- Job: carry torque from an ROV's torque tool down to a brush, and hold the brush up.
- Datum: the shoulder that meets the brush's mandrel; heights are upward.
- Below: the mandrel's socket, 32 mm bore and 64 mm deep, with a 10 mm cross pin at -33 mm.
- Above: two bushes of about 39.92 mm bore, at 0.3 to 25.3 mm and 74 to 99 mm. The upper one's thrust face, at 99 mm, carries the hanging weight. A 56 mm hole surrounds the next 4 mm.
- Drive: a 17.5 mm square, 41 mm long, ending at 144 mm.
- It must go in from above.
- Loads: 45 N m; 500 N sideways at -314 mm.
- An overload must not drop the brush down the well.
- Seawater, 20 a year.

Everything below the hanging point has to pass the bushes, so the spindle steps down from a single 54 mm collar, 4 mm thick. It is turned from 316 bar, with pilot, journal and thrust face in one chucking so that they run true; the square is milled.

The journal is 39.8 mm. The pilot, 31.94 mm and 62 mm long, fills the socket closely. The side load makes 500 x 0.314 = 157 N m at the shoulder, or 49 MPa in the pilot.

At 45 N m the square sees 45,000 / (0.208 x 17.5³) = 40 MPa in shear. It yields at around 130 N m, before the 10 mm pin, and it lies above the collar, so the brush stays hung. Its corners are turned to 23.5 mm, with a 2 mm lead. The pin's hole is drilled small, then reamed through spindle and mandrel together, so the two stay a marked pair.

The part in build123d (millimetres):

```python
"""Spindle."""

from build123d import *

EDGE = 0.5  # broken edge
LEAD = 1  # lead-in
RIM_Z = 362
SKIRT_H = 87
PLATE_Z = RIM_Z + SKIRT_H
HUB_Z = PLATE_Z
FLOOR_T = 12  # at its middle, where it takes the shaft's tilting moment
FLOOR_Z = HUB_Z - FLOOR_T
BRUSH_Z = 100
RINGS = 20
RING_PITCH = 12
CORES = 2  # PVC tubes, end to end on the mandrel, that hold the bristles by their heads
CORE_RINGS = RINGS // CORES
CORE_L = CORE_RINGS * RING_PITCH
CORE_PLAY = 0.8  # lets the PVC grow on a hot deck
BUSH_BORE = 40
FLANGE_D = 54  # also of the thrust collars on spindle and mandrel
FLANGE_T = 3
TUBE_SPIGOT_L = 5  # leaves the spindle's collar flush with the floor
SHOULDER_Z = BRUSH_Z + CORES * CORE_L + CORE_PLAY  # the mandrel's own shoulder, which stops the cores
SPLIT_Z = SHOULDER_Z + 5.2  # top of the mandrel's thrust collar
UPPER_BUSH_Z = FLOOR_Z + TUBE_SPIGOT_L + FLANGE_T
JOURNAL_D = BUSH_BORE - 0.2  # runs with 0.12 once pressing has closed the bushes
THRUST_T = 4
SQUARE = 17.5  # ISO 13628-8 class 1 drive square
SQUARE_L = 41  # ISO 13628-8
SQUARE_CORNER_D = 23.5
SQUARE_LEAD = 2
PILOT_BORE = 32
PILOT_D = PILOT_BORE - 0.06
PILOT_L = 62
PIN_D = 10  # ISO 8742 centre-grooved drive pin; the upper core covers its ends
PIN_Z = SPLIT_Z - 33  # between two rings of bristle heads


def band(d, z0, z1, bore=0):
    """Half the section of a round length between two heights, to be revolved about Z."""
    with BuildSketch(Plane.XZ, mode=Mode.PRIVATE) as half:
        with Locations((bore / 2, z0)):
            Rectangle((d - bore) / 2, z1 - z0, align=Align.MIN)
    return half.sketch


def rims(part, *places):
    """The round edges at each (diameter, height)."""
    circles = part.edges().filter_by(GeomType.CIRCLE)
    return [e for e in circles for d, z in places if abs(2 * e.radius - d) < 1e-3 and abs(e.arc_center.Z - z) < 1e-3]


def radial(angle, r, z):
    """A plane r out from the axis that faces outward, with its Y up."""
    return Plane(Rot(0, 0, angle) * Pos(r, 0, z) * Plane.YZ.location)


SPINDLE_THRUST = UPPER_BUSH_Z - SPLIT_Z
SPINDLE_SQUARE = SPINDLE_THRUST + THRUST_T
SPINDLE_TOP = SPINDLE_SQUARE + SQUARE_L
SPINDLE_PIN = PIN_Z - SPLIT_Z

with BuildPart() as spindle:
    revolve(band(PILOT_D, -PILOT_L, 0))
    revolve(band(JOURNAL_D, 0, SPINDLE_THRUST))
    revolve(band(FLANGE_D, SPINDLE_THRUST, SPINDLE_SQUARE))
    revolve(band(SQUARE_CORNER_D, SPINDLE_SQUARE, SPINDLE_TOP))
    chamfer(rims(spindle, (SQUARE_CORNER_D, SPINDLE_TOP)), SQUARE_LEAD)
    chamfer(rims(spindle, (PILOT_D, -PILOT_L)), LEAD)
    chamfer(rims(spindle, (JOURNAL_D, 0), (FLANGE_D, SPINDLE_THRUST), (FLANGE_D, SPINDLE_SQUARE)), EDGE)
    with BuildSketch(Plane.XY.offset(SPINDLE_SQUARE)):
        Circle(FLANGE_D / 2)
        Rectangle(SQUARE, SQUARE, mode=Mode.SUBTRACT)
    extrude(amount=SQUARE_L, mode=Mode.SUBTRACT)
    with BuildSketch(radial(0, 0, SPINDLE_PIN)):
        Circle(PIN_D / 2)
    extrude(amount=PILOT_BORE / 2, both=True, mode=Mode.SUBTRACT)

result = spindle.part
```
